This gear turns the main brush of a vacuum robot at 1,200 rpm with 0.05 N m, or 0.2 N m when the brush jams, and must let the brush's 7.0 mm square peg slide out for cleaning. Along its axis, from the brush-side face of its 12 × 18 × 4 mm ball bearing, the peg reaches to 6.2 mm, a nylon pinion of module 0.8, 16 teeth and +0.3 profile shift runs 19.2 mm away between 1.4 and 8.4 mm, a wheel 31.5 mm across turns on the pinion's axis from 8.4 to 11.4 mm, and a 4.2 mm hole in the cover steadies the far end between 12.2 and 14.2 mm. The case leaves a radius of 14.3 mm, the bearing's housing, 22 mm across, ends at 4 mm, the required ratio is 2:1, and 20,000 are needed a year.

A 2:1 ratio at 19.2 mm means 32 teeth of module 0.8, with −0.3 profile shift to match the pinion. Acetal runs well against nylon and is moulded in one piece with socket and journals.

The teeth are 3.9 mm wide. In a jam they carry 0.2 / 0.0128 = 15.6 N, about 14 MPa at the root with a form factor of 0.35. They start 0.3 mm past the bearing's housing, behind a small shoulder that touches only the inner ring.

The bearing sits on a 12.06 mm journal, and the square socket lies inside it, 7.2 mm across and 6.5 mm deep. This saves length and puts the bearing right where the brush pulls. The thinnest wall round the socket, at the square's rounded corners, is about 1.3 mm; the stub at the far end, cored to 1.8 mm, has 1.1 mm.

Beyond the teeth the neighbouring wheel comes within 3.4 mm of the axis. The hub there is therefore only 6 mm across, and it ends in a 4 mm stub for the cover's hole.

CAD program (FreeCAD, mm):

```python
"""Roller gear. Z runs from the brush toward the cover; the bearing's brush-side face lies on z = 0.8."""

import math
import FreeCAD as App
import Part
from FreeCAD import Vector

DRAFT = 0.6
PROFILE_SHIFT = 0.3
BRUSH_STAGES = ((0.8, 32, 16), (0.8, 38, 12))
ROLLER_SOCKET, ROLLER_BEARING_Z, IDLER_STEP = 7.2, 0.8, 9.2


def sin(degrees):
    return math.sin(math.radians(degrees))


def cos(degrees):
    return math.cos(math.radians(degrees))


def tan(degrees):
    return math.tan(math.radians(degrees))


def polar(radius, angle, centre=Vector(0, 0, 0)):
    return centre + Vector(radius * cos(angle), radius * sin(angle), 0)


def section(points):
    """A closed outline of straights; an entry of two points is an arc through the first to the second."""
    here, edges = points[0], []
    for step in [*points[1:], points[0]]:
        if isinstance(step, tuple):
            edges.append(Part.Arc(here, *step).toShape())
            here = step[1]
        else:
            edges.append(Part.LineSegment(here, step).toShape())
            here = step
    return Part.Wire(edges)


def plate(side, r, z):
    """The outline of a square with corner radius r, at height z."""
    points = []
    for angle in (0, 90, 180, 270):
        centre = polar((side / 2 - r) * math.sqrt(2), angle + 45)
        points += [polar(r, angle, centre), (polar(r, angle + 45, centre), polar(r, angle + 90, centre))]
    return section(points).translated(Vector(0, 0, z))


def disc(d, z0, z1, lean=DRAFT):
    """A round prism from z0, where it has its size, to z1; its side leans in by the draft angle."""
    height = abs(z1 - z0)
    return Part.makeCone(d / 2, d / 2 - height * tan(lean), height, Vector(0, 0, z0), Vector(0, 0, z1 - z0))


def gear(module, teeth):
    """Involute teeth, 20 degrees, with 0.16 module of backlash in the pair. A wheel has a tooth on X."""
    shift = -PROFILE_SHIFT
    pitch_r = module * teeth / 2
    base_r, tip_r, root_r = pitch_r * cos(20), pitch_r + module * (1 + shift), pitch_r - module * (1.25 - shift)

    def half(r):
        pressure = math.acos(min(base_r / r, 1))
        return math.degrees((math.pi / 2 + 2 * shift * tan(20) - 0.08) / teeth + tan(20) - math.radians(20) - math.tan(pressure) + pressure)

    low_r = max(base_r, root_r)
    mid_r, points = (low_r + tip_r) / 2, []
    for k in range(teeth):
        at = k * 360 / teeth
        points += [polar(r, at - half(low_r)) for r in (root_r, low_r)]
        points += [(polar(mid_r, at - half(mid_r)), polar(tip_r, at - half(tip_r))), polar(tip_r, at + half(tip_r))]
        points += [(polar(mid_r, at + half(mid_r)), polar(low_r, at + half(low_r))), polar(root_r, at + half(low_r))]
    return Part.Face(section(points))


module, teeth, _ = BRUSH_STAGES[0]
shoulder, top = ROLLER_BEARING_Z + 4, IDLER_STEP - 0.2

bearing = Part.makeCylinder(12.06 / 2, shoulder - ROLLER_BEARING_Z, Vector(0, 0, ROLLER_BEARING_Z))
collar = Part.makeCylinder(13.4 / 2, 0.3, Vector(0, 0, shoulder))
wheel = gear(module, teeth).translated(Vector(0, 0, shoulder + 0.3)).extrude(Vector(0, 0, top - shoulder - 0.3))
boss = disc(6, top, 12.8)
pin = Part.makeCylinder(4 / 2, 15 - 12.8, Vector(0, 0, 12.8))
part = bearing.multiFuse([collar, wheel, boss, pin]).removeSplitter()

groove = disc(19, top, top - 1.8).cut(disc(13, top, top - 1.8, -DRAFT))
inset = (7.3 - ROLLER_BEARING_Z) * tan(0.5)
socket = Part.makeLoft([
    plate(ROLLER_SOCKET, 0.8, ROLLER_BEARING_Z),
    plate(ROLLER_SOCKET - 2 * inset, 0.8 - inset, 7.3),
], True, True)
bore = disc(1.8, 15, top, 0.5)
part = part.cut(groove).cut(socket).cut(bore)

result = part.removeSplitter()
Part.show(result)
```
